A worm drive swings on this bracket, in front of a platform's round base. The origin is the base's axis at its underside; x points to the motor, −y to the front.

- Base: 203 mm across, 17 mm high, with radial M8 threads at −72° and −37°, 8.5 mm up. At that height a 6 mm dowel stands out 10 mm forward at x 66.
- Pivot: a steel post at x 53, y −101.5. Its foot is 16.04 mm, with a collar of 19 × 1.5 mm below. The drive rests round it at 17.5 mm.
- The drive's spring and stop push backward at x 85, y −104.5, 22.5 mm up, with 374 N at full driving load. Headroom there ends at 26.1 mm.
- An M10 ball plunger points up at x 85, y −90.
- A pump flange reaches x 13.

Leaning on the drive puts 72 N m on the post. Keep it light. It is baked at 150 °C. Sixty a year.

The bracket is a saddle 17.5 mm thick, milled from 6061 to save mass. Saddle, top, lug and post hole are cut in one set-up, so that the pivot stands parallel to the platform's axis.

Two M8 screws pull it against the base's rim, with their heads in counterbores. The dowel lies toward the motor and bears its weight, so the screws needn't hold by friction alone.

The post is pressed into a 16 mm hole from below. In a bake the aluminium outgrows the steel by about 16 × 13 × 10⁻⁶ × 130 = 0.027 mm, two thirds of the 0.04 mm press. A recess lets the collar lie flush.

A lug 16 mm wide and 6 mm thick takes the spring and stop. The push acts 5 mm above its root: 374 × 5 / (16 × 6² / 6) = 19 MPa. Its top, at 25.7 mm, stays under the headroom.

The left edge, at x 18, clears the pump flange by 5 mm.

The model, in CadQuery:

```python
"""Drive bracket. A saddle on the base's rim that carries the pivot post, the mesh spring's lug and the detent."""

from math import cos, radians, sin, tan
import cadquery as cq

BRACKET_SCREW_D = 8  # thread diameter
CLEAR = {2: 2.4, 2.5: 2.9, 3: 3.4, 4: 4.5, 8: 8.4}
COUNTERBORE = {3: 6, 4: 8, 8: 14}
DRILL_POINT = 140
BASE_D = 203
BRACKET_T, BRACKET_LEFT, BRACKET_FRONT = 17.5, 18, -121.5
BRACKET_RIGHT, BRACKET_BACK, BRACKET_CORNER_R, BRACKET_FILLET = 92.5, -86, 7.5, 4.5
WING_R, WING_W = 112.5, 24
BRACKET_SCREW_ANGLES, BRACKET_SCREW_H, BRACKET_SCREW_R = (-72, -37), 8.5, 106
DOWEL_D, DOWEL_L, DOWEL_X, DOWEL_Y = 6, 20, 66, -67  # toward the motor, whose weight it bears
PIVOT_X = 53
PIVOT_Y = -101.5
POST_FOOT_D = 16
POST_COLLAR_T = 1.5
POST_RECESS_D = 20
MESH_SCREW_X = 85
LUG_X, LUG_FRONT, LUG_W, LUG_T, LUG_H = 81, -104.5, 16, 6, 25.7
PLUNGER_D = 10
PLUNGER_Y = -90


def turned(x, y, angle):
    """The point (x, y) turned about the base's axis."""
    c, s = cos(radians(angle)), sin(radians(angle))
    return (x * c - y * s, x * s + y * c)


# The bracket is drawn about the base's axis and moved to the pivot at the end.
wing = [turned(r, side * WING_W / 2, BRACKET_SCREW_ANGLES[1]) for r, side in ((WING_R, -1), (WING_R, 1), (WING_R / 2, 1))]
bracket = (
    cq.Workplane("XY")
    .polyline([(BRACKET_LEFT, 0), (BRACKET_LEFT, BRACKET_FRONT), (BRACKET_RIGHT, BRACKET_FRONT), (BRACKET_RIGHT, BRACKET_BACK), *wing])
    .close()
    .extrude(BRACKET_T)
)
for corner, radius in (((BRACKET_RIGHT, BRACKET_FRONT), BRACKET_CORNER_R), (wing[0], BRACKET_FILLET)):
    bracket = bracket.edges("|Z").edges(cq.selectors.NearestToPointSelector((*corner, BRACKET_T / 2))).fillet(radius)
bracket = bracket.cut(cq.Workplane("XY").circle(BASE_D / 2).extrude(BRACKET_T))

lug = cq.Workplane("XY", origin=(LUG_X, LUG_FRONT, 0)).box(LUG_W, LUG_T, LUG_H, centered=(True, False, False))
bracket = (
    bracket.union(lug)
    .faces("<Z").workplane(origin=(PIVOT_X, PIVOT_Y, 0))
    .cboreHole(POST_FOOT_D, POST_RECESS_D, POST_COLLAR_T)
    .faces("<Z").workplane(origin=(MESH_SCREW_X, PLUNGER_Y, 0))
    .hole(PLUNGER_D)  # tapped
)

screw_hole = (
    cq.Workplane("YZ", origin=(0, 0, BRACKET_SCREW_H))
    .circle(CLEAR[BRACKET_SCREW_D] / 2)
    .extrude(WING_R)
    .union(
        cq.Workplane("YZ", origin=(BRACKET_SCREW_R, 0, BRACKET_SCREW_H))
        .circle(COUNTERBORE[BRACKET_SCREW_D] / 2)
        .extrude(WING_R)
    )
)
for angle in BRACKET_SCREW_ANGLES:
    bracket = bracket.cut(screw_hole.rotate((0, 0, 0), (0, 0, 1), angle))

# A blind hole with its drill point, toward the front
depth = DOWEL_L + 1
dowel_hole = (
    cq.Workplane("XY", origin=(DOWEL_X, DOWEL_Y, BRACKET_SCREW_H))
    .polyline([(0, 0), (DOWEL_D / 2, 0), (DOWEL_D / 2, -depth), (0, -depth - DOWEL_D / 2 / tan(radians(DRILL_POINT / 2)))])
    .close()
    .revolve(360, (0, 0, 0), (0, 1, 0))
)
bracket = bracket.cut(dowel_hole)

result = bracket.translate((-PIVOT_X, -PIVOT_Y, 0))
```
